- Carries a small moving figure out to one side of a wooden post.
- Datum: centreline of the post's rear face, at its foot, where it stands on a beam. y runs sideways, z up.
- The post is 38 mm wide, with 1.6 mm pilot holes at (y, z) = (-2, 9) and (13, 13), 12 mm deep.
- The figure's legs are one upright block, 21 mm wide and 14 mm thick, centred at y = 35, its lower end at z = 2. Its front face must lie 14 mm behind the post. A 2.5 × 25 screw comes through it at z = 15.
- The figure's hip, at z = 68.5, passes on up to 5 N in any direction across the shaft (the y-z plane).
- Covered porch or indoors. One per ornament, 200 a year.

The legs have to stand 14 mm behind the post, so a plain bar of that thickness does the whole job. I make it from pine strip, 14 × 19 mm and 76 mm long, sawn and jig drilled.

At 19 mm high it overlaps the legs by 17 mm, which gives a good glue face. The worst load is 5 N sideways at the hip, 59 mm above the bar's middle: 295 N·mm on a section modulus of 842 mm³, only 0.35 MPa.

Two countersunk holes match the post's pilots and take 2.5 × 25 screws, which reach 11 mm into the post. Two screws and glue stop the bar from turning. For the legs there is a 1.6 mm pilot, 12 mm deep. The bar runs 2.5 mm past the legs, to y = 48.

The part in FreeCAD (millimetres):

```python
"""Bracket."""

import math

import FreeCAD as App
import Part
from FreeCAD import Vector

EASE = 1
BRACKET_T, BRACKET_H, BRACKET_FROM, BRACKET_TO = 14, 19, -28, 48
BRACKET_SCREWS = ((-2, 9), (13, 13))  # y, height above the beam
SMALL_SCREW = (2.5, 25)  # diameter, length
PILOT = {SMALL_SCREW: 1.6}
SCREW_PLAY, PILOT_RUN = 0.2, 1  # clearance over a screw, pilot past its tip
LEGS_T = 14
LEGS_Y = 35
LEGS_RISE = 2
LEGS_SCREW_H = 13


def screw_seat(screw):
    """Size of a wood screw's countersunk clearance hole."""
    return screw[0] + SCREW_PLAY, 2 * screw[0], 90  # diameter, countersink, angle


def pilot(screw, grip):
    """Size of the pilot hole for a wood screw that has passed through grip."""
    return PILOT[screw], screw[1] - grip + PILOT_RUN  # diameter, depth


bracket = Part.makeBox(
    BRACKET_T, BRACKET_TO - BRACKET_FROM, BRACKET_H, Vector(0, BRACKET_FROM, 0)
)
long_edges = [
    e for e in bracket.Edges if abs(e.tangentAt(e.FirstParameter).y) > 0.99
]
bracket = bracket.makeFillet(EASE, long_edges)

inward = Vector(-1, 0, 0)

diameter, csk_diameter, csk_angle = screw_seat(SMALL_SCREW)
csk_depth = csk_diameter / 2 / math.tan(math.radians(csk_angle / 2))
for y, z in BRACKET_SCREWS:
    at = Vector(BRACKET_T, y, z)
    bracket = bracket.cut(Part.makeCylinder(diameter / 2, BRACKET_T, at, inward))
    bracket = bracket.cut(Part.makeCone(csk_diameter / 2, 0, csk_depth, at, inward))

diameter, depth = pilot(SMALL_SCREW, LEGS_T)
at = Vector(BRACKET_T, LEGS_Y, LEGS_RISE + LEGS_SCREW_H)
bracket = bracket.cut(Part.makeCylinder(diameter / 2, depth, at, inward))

result = bracket
Part.show(result)
```
